A wrist-driven prosthetic hand needs a forearm piece that carries the hand and anchors its five tendons. Datum: middle of the wrist axis; x toward the elbow, y toward the little finger, z up.

- Forearm: 65 mm wide, top at z 26; put on from above, one-handed.
- Two rubber wrist hinges, |y| 35.4 to 50.5: bead 9 mm at x 9.6, web 2.8, a waist 0.8 deep at mid-length; pushed in sideways.
- Tendons cross the wrist at y 0, ±9.2, ±17.6 and z 33.3, 32.4, 29.7.
- Each ends in a link 23 × 8.4 × 5.6 mm, held by a 3 × 5 mm thread-forming screw and movable in steps under 5: the middle three over 45 mm, the outer two over 27, between the cover's bosses. The wrist draws up to 10 mm. Pull: 122 N each.
- Cover over the links: its tabs and rear legs reach x 117.7, y ±24.7; 2 × 8 mm tapping screws at x 50 and 112, y ±22.9, heads seated at z 33.1 on 7.5 mm bosses that reach down to the floor under the links.
- Straps 30 × 1.9 mm at x 43 and 92, anchored on the little finger's side.
- The palm tilts back 37 degrees, where it meets this piece.
- 100 a year.

The piece must be open below, stiff under five tendon pulls, and safe over the arm. I print it in PLA, standing on its elbow end. The arch then needs no support inside; only the wrist bosses do. The tendons load the wall across its layers, but 5 × 122 N over roughly 700 mm² is under 1 MPa on average.

The arch is 121 mm long and 70.8 mm wide inside, with side walls of 6.6 mm. A shallow pocket holds the links in five rows, 8.7 mm apart at the crown, just over a link's width. Each row has twelve pilot holes at 4.5 mm pitch. In the outer rows the cover's bosses leave only seven of them usable, a travel of 27 mm, which still exceeds the wrist's draw. At least 6.4 mm of wall lies under the rows, so a 5 mm thread stops 1.4 mm short of the arm.

Bosses of 16 mm leave 3.5 mm round each 9 mm bead. The front is cut back to about x 28 at the crown, to clear the tilting palm. Strap slots are 32 mm long: two per strap on the little finger's side, one opposite.

The part in CadQuery (millimetres):

```python
"""Gauntlet."""

import math
import cadquery as cq

LONG_SCREW = 8
PILOT_D = 1.6
TIP_ROOM = 0.6
ANCHOR_L = 5
ANCHOR_PILOT_D = 2.4
WAIST, WAIST_RAMP = 0.8, 1.2  # each bead tapers toward the ridge in its keyhole
BOSS_D, BOSS_X, BOSS_Y, BOSS_INNER_Y, BOSS_EDGE_R = 16, 9.6, 50.5, 35.6, 1.5
BOSS_BLEND = [(47, 7.7, 0), (44.5, 7.8, 0.3), (43, 8, 0.6), (41.8, 8.4, 1.1), (40.8, 8.9, 1.7), (39.8, 9.5, 2.3), (38.4, 10, 2.8)]
WRIST_BEAD_D = 9
WRIST_WEB_T = 2.8
WRIST_RIDGE_W = 1.2  # a hinge is pushed in from the side until the waist of each bead drops over a low ridge in its keyhole
OUTER_ARCH, INNER_ARCH, FLOOR_ARCH, TENDON_ARCH, ARCH_FOOT = (42, 37.5), (35.4, 29.8), (40.4, 35.9), (39, 33.3), -4
GAUNTLET_L, GAUNTLET_EDGE_R = 121, 1.2
TROUGH = [(-1, 30), (24, 30), (42, 29.6), (60, 29.1), (90, 29), (122, 29)]  # x, height of the inner arch: the wall thickens under the tensioners' screws
GAUNTLET_FRONT = [(2.4, 3), (4, 9), (9.3, 18), (16.5, 25), (22, 30.5), (28.5, 39)]  # x, z
POCKET_X0, POCKET_X1, POCKET_Y, POCKET_CORNER, POCKET_RAMP = 37, 116, 25, (9, 5), 4
POCKET_NOTCH = (118, 18.5)  # x, y: its rear corners run on, for the cover's legs
MOUTH_X, MOUTH_Y, MOUTH_D, MOUTH_R = 18, (0, 9.2, 17.6), 2.8, 0.4  # where the channels start: the middle, inner and outer ones
LANE_Y = (0, 8.7, 17)  # the same, on the pocket's floor
GRID_X = 110.5
GRID_PITCH = 4.5
GRID_HOLES = 12
SLOT_L, SLOT_R, SLOT_BEVEL = 32, 1.2, 0.8
UPPER_SLOT, LOWER_SLOT = (18, 5), (4, 4)  # z, width
COVER_SECTION = (26.7, 27, 24.8, 38.2, 44.6)  # foot y, z; shoulder y, z; crown
COVER_SCREW_X = (50, 112)
COVER_SCREW_Y = 22.9
COVER_SEAT_Z = 33.1
STRAP_X = (43, 92)


def arch_point(arch, y):
    half, top = arch
    return cq.Vector(0, y, top * math.sqrt(1 - (y / half) ** 2))


def on_arch(arch, x, y):
    """A place on an arch of the gauntlet, with Z pointing outward and X along the arm."""
    point = arch_point(arch, y)
    return cq.Plane(point + cq.Vector(x, 0, 0), (1, 0, 0), (0, y / arch[0] ** 2, point.z / arch[1] ** 2))


def arch_section(arch, foot, x=0):
    half, top = arch
    return (
        cq.Workplane("YZ", origin=(x, 0, 0))
        .moveTo(-half, foot)
        .lineTo(half, foot)
        .lineTo(half, 0)
        .ellipseArc(half, top, 0, 180)
        .close()
    )


def bore(way, diameter):
    """The room of a channel along a curve that sets out along X."""
    start = cq.Plane(way.startPoint(), (0, 0, 1), (1, 0, 0))
    return cq.Workplane(start).circle(diameter / 2).sweep(cq.Workplane(obj=way))


def dog_bone(bead_d, bead_x, web_t, length, waist_w):
    """Two waisted beads and their web, along Y: the keyholes of a hinge."""
    half = [(bead_d / 2 - WAIST, waist_w / 2), (bead_d / 2, waist_w / 2 + WAIST_RAMP), (bead_d / 2, length / 2), (0, length / 2)]
    bone = cq.Workplane("XY").box(2 * bead_x, length, web_t)
    for side in (-1, 1):
        bead = (
            cq.Workplane("XY")
            .polyline([(side * (bead_x + r), y) for r, y in half + [(r, -y) for r, y in half[::-1]]])
            .close()
            .revolve(360, (side * bead_x, 0, 0), (side * bead_x, 1, 0))
        )
        bone = bone.union(bead)
    return bone


def wrist_bone(side):
    length = BOSS_Y - INNER_ARCH[0] + 8
    bone = dog_bone(WRIST_BEAD_D, BOSS_X, WRIST_WEB_T, length, WRIST_RIDGE_W)
    return bone.translate((0, side * (BOSS_Y + INNER_ARCH[0]) / 2, 0))


def wrist_boss(x, side):
    boss = (
        cq.Workplane(cq.Plane((x, side * BOSS_INNER_Y, 0), (side, 0, 0), (0, side, 0)))
        .circle(BOSS_D / 2)
        .extrude(BOSS_Y - BOSS_INNER_Y)
        .faces(">Y" if side > 0 else "<Y")
        .edges()
        .fillet(BOSS_EDGE_R)
    )
    blend = [
        cq.Workplane(cq.Plane((x + math.copysign(shift, x), side * y, shift), (0, 0, -1), (0, side, 0))).circle(radius).val()
        for y, radius, shift in BOSS_BLEND
    ]
    return boss.union(cq.Workplane(obj=cq.Solid.makeLoft(blend)))


def across(table, lane):
    return math.copysign(table[abs(lane)], lane)


def lane_point(lane):
    """Where a tendon crosses the wrist."""
    return arch_point(TENDON_ARCH, across(MOUTH_Y, lane))


def pocket():
    """The recess that the tensioners lie in."""
    dx, dy = POCKET_CORNER
    leg_x, leg_y = POCKET_NOTCH
    half = [(POCKET_X1, leg_y), (leg_x, leg_y), (leg_x, POCKET_Y), (POCKET_X0 + dx, POCKET_Y), (POCKET_X0, POCKET_Y - dy)]
    return (
        cq.Workplane("XY")
        .polyline(half + [(u, -v) for u, v in half[::-1]])
        .close()
        .extrude(COVER_SECTION[-1])
        .cut(arch_section(FLOOR_ARCH, -BOSS_D).extrude(GAUNTLET_L + 1))
    )


def gauntlet_way(lane):
    """A tendon's channel from the front arch up into the pocket."""
    mouth = lane_point(lane)
    floor = on_arch(FLOOR_ARCH, POCKET_X0, across(LANE_Y, lane))
    return cq.Edge.makeSpline(
        [mouth + cq.Vector(MOUTH_X, 0, 0), floor.toWorldCoords((0, 0, -0.3)), floor.toWorldCoords((10, 0, MOUTH_D * 0.7))],
        tangents=[cq.Vector(1, 0, 0), floor.toWorldCoords((5, 0, 1)) - floor.origin],
    )


def slot_place(x, side, z):
    half, top = OUTER_ARCH
    return on_arch(OUTER_ARCH, x, side * half * math.sqrt(1 - (z / top) ** 2))


def strap_slot(width, wall):
    """Through a wall under z = 0, bevelled at both mouths."""
    sections = [
        cq.Workplane("XY", origin=(0, 0, z)).rect(SLOT_L - 2 * SLOT_R, width - 2 * SLOT_R).offset2D(SLOT_R + more).val()
        for z, more in ((SLOT_BEVEL, 2 * SLOT_BEVEL), (-SLOT_BEVEL, 0), (SLOT_BEVEL - wall, 0), (-2 * SLOT_BEVEL - wall, 3 * SLOT_BEVEL))
    ]
    return cq.Solid.makeLoft(sections, True)


COVER_SEATS = [(x, side * COVER_SCREW_Y) for x in COVER_SCREW_X for side in (-1, 1)]

# The room for the forearm
trough = cq.Solid.makeLoft([arch_section((INNER_ARCH[0], height), -BOSS_D, x).val() for x, height in TROUGH])

wall = OUTER_ARCH[0] - INNER_ARCH[0]
foot_y = (OUTER_ARCH[0] + INNER_ARCH[0]) / 2
feet = cq.Workplane("YZ").pushPoints([(-foot_y, ARCH_FOOT), (foot_y, ARCH_FOOT)]).circle(wall / 2).extrude(GAUNTLET_L)
gauntlet = (
    arch_section(OUTER_ARCH, ARCH_FOOT)
    .extrude(GAUNTLET_L)
    .cut(cq.Workplane(obj=trough))
    .union(feet)
    .faces(">X")
    .edges()
    .fillet(GAUNTLET_EDGE_R)
)

front = (
    cq.Workplane("XZ")
    .spline(GAUNTLET_FRONT, tangents=[(0, 1), (0.7, 1)])
    .lineTo(-1, GAUNTLET_FRONT[-1][1])
    .lineTo(-1, -BOSS_D / 2)
    .lineTo(BOSS_X, -BOSS_D / 2)
    .lineTo(GAUNTLET_FRONT[0][0], 0)
    .close()
    .extrude(BOSS_Y, both=True)
)
gauntlet = (
    gauntlet.cut(front)
    .edges()
    .filter(lambda e: e.Length() > OUTER_ARCH[1] and e.Center().z > 0 and e.Center().x < GAUNTLET_FRONT[-1][0])
    .sort(lambda e: e.Length())
    .fillet(GAUNTLET_EDGE_R)
)

for side in (-1, 1):
    gauntlet = gauntlet.union(wrist_boss(BOSS_X, side)).cut(wrist_bone(side))

ramp = cq.Solid.makeLoft([
    arch_section([size + more for size in arch], ARCH_FOOT, x).val()
    for x, arch, more in ((POCKET_X0 - 1, OUTER_ARCH, 0.3), (POCKET_X0 + POCKET_RAMP, FLOOR_ARCH, -0.3))
])
gauntlet = gauntlet.cut(pocket().cut(cq.Workplane(obj=ramp)))

for lane in range(-2, 3):
    gauntlet = gauntlet.cut(bore(gauntlet_way(lane), MOUTH_D))
gauntlet = (
    gauntlet.edges()
    .filter(lambda e: e.IsClosed() and e.Center().x < GAUNTLET_FRONT[-1][0] and abs(e.Center().y) < POCKET_Y)
    .fillet(MOUTH_R)
)

for lane in range(-2, 3):
    anchors = (
        cq.Workplane(on_arch(FLOOR_ARCH, GRID_X, across(LANE_Y, lane)))
        .workplane(offset=1)
        .pushPoints([(-hole * GRID_PITCH, 0) for hole in range(GRID_HOLES)])
        .circle(ANCHOR_PILOT_D / 2)
        .extrude(-(ANCHOR_L + TIP_ROOM + 1))
    )
    gauntlet = gauntlet.cut(anchors)

cover_pilots = (
    cq.Workplane("XY", origin=(0, 0, COVER_SEAT_Z))
    .pushPoints(COVER_SEATS)
    .circle(PILOT_D / 2)
    .extrude(-(LONG_SCREW + TIP_ROOM))
)
gauntlet = gauntlet.cut(cover_pilots)

slots = [(slot_place(x, side, z), width) for x in STRAP_X for side, (z, width) in ((-1, LOWER_SLOT), (1, LOWER_SLOT), (1, UPPER_SLOT))]
for place, width in slots:
    depth = trough.distance(cq.Vertex.makeVertex(*place.origin.toTuple()))
    gauntlet = gauntlet.cut(cq.Workplane(obj=strap_slot(width, depth).moved(cq.Location(place))))

result = gauntlet
```
